Two ultrasonic distance sensors look out level from under a mobile robot's floor plate, at the front and again at the rear. Design the piece that holds one pair.

Datum: the plate's underside, midway between the sensors, in the plane where their flanges seat; y points outwards.
- Sensors: M18 thread, 22 mm flange, 22 mm nut behind, 14 g each. Axes at x ±50, 20 mm below the plate.
- Plate: 4 mm steel with M4 threads through it at x ±30, y +13.
- Room: x ±75, because other sensors and swinging castors lie beyond; no lower than 40 mm under the plate.
- Leads leave to the rear of the sensors.
- The aim must survive 10 mm thresholds and wet floors.
- Sensors are changed from below.
- Make 400 a year.

One folded angle does this: a foot against the plate and a face for both sensors. It is 2 mm S235, laser cut, bent once with a 2 mm inside radius and powder coated. The sensors weigh 28 g together, so stiffness against knocks matters more than strength.

The face hangs 34 mm. That seats the whole 22 mm flange, whose lower edge is 31 mm down, and stays inside the 40 mm limit. The holes are 18.3 mm, which lets the M18 thread through without letting the aim wander.

The foot points outwards, 24 mm deep, and so leaves the space behind the face to nuts and leads. Its two 4.5 mm holes lie between the sensors, where a driver reaches them from below. At 136 mm long, the bracket runs 7 mm past each flange and clears its neighbours.

CAD program (CadQuery, mm):

```python
"""Sonar bracket. Hangs under the floor plate; its face looks along +y from y = 0."""

import cadquery as cq

CLEAR = {3: 3.4, 4: 4.5, 5: 5.5, 6: 6.6, 8: 9, 10: 11}  # clearance holes by thread
STOUT = 2


def pair(x, y):
    return [(-x, y), (x, y)]


def about(centre, points):
    return [(centre[0] + x, centre[1] + y) for x, y in points]


FLOOR_Z = 85
SONAR_Y, SONAR_X, SONAR_Z, SONAR_D = 185, 50, 65, 18
SONAR_BRACKET_L, SONAR_BRACKET_FOOT, SONAR_BRACKET_DROP, SONAR_SCREWS = 136, 24, 34, pair(30, 198)


# The section of folded sheet, with an inside radius of one thickness
bracket = (
    cq.Workplane("YZ")
    .moveTo(SONAR_BRACKET_FOOT, 0)
    .lineTo(STOUT, 0)
    .tangentArcPoint((-STOUT, -2 * STOUT), relative=False)
    .lineTo(-STOUT, -SONAR_BRACKET_DROP)
    .lineTo(0, -SONAR_BRACKET_DROP)
    .lineTo(0, -2 * STOUT)
    .tangentArcPoint((STOUT, -STOUT), relative=False)
    .lineTo(SONAR_BRACKET_FOOT, -STOUT)
    .close()
    .extrude(SONAR_BRACKET_L / 2, both=True)
)

screws = (
    cq.Workplane("XY")
    .pushPoints(about((0, -SONAR_Y), SONAR_SCREWS))
    .circle(CLEAR[4] / 2)
    .extrude(-STOUT)
)

eyes = (
    cq.Workplane("XZ")
    .pushPoints(pair(SONAR_X, SONAR_Z - FLOOR_Z))
    .circle(SONAR_D / 2 + 0.15)
    .extrude(STOUT)
)

result = bracket.cut(screws).cut(eyes)
```
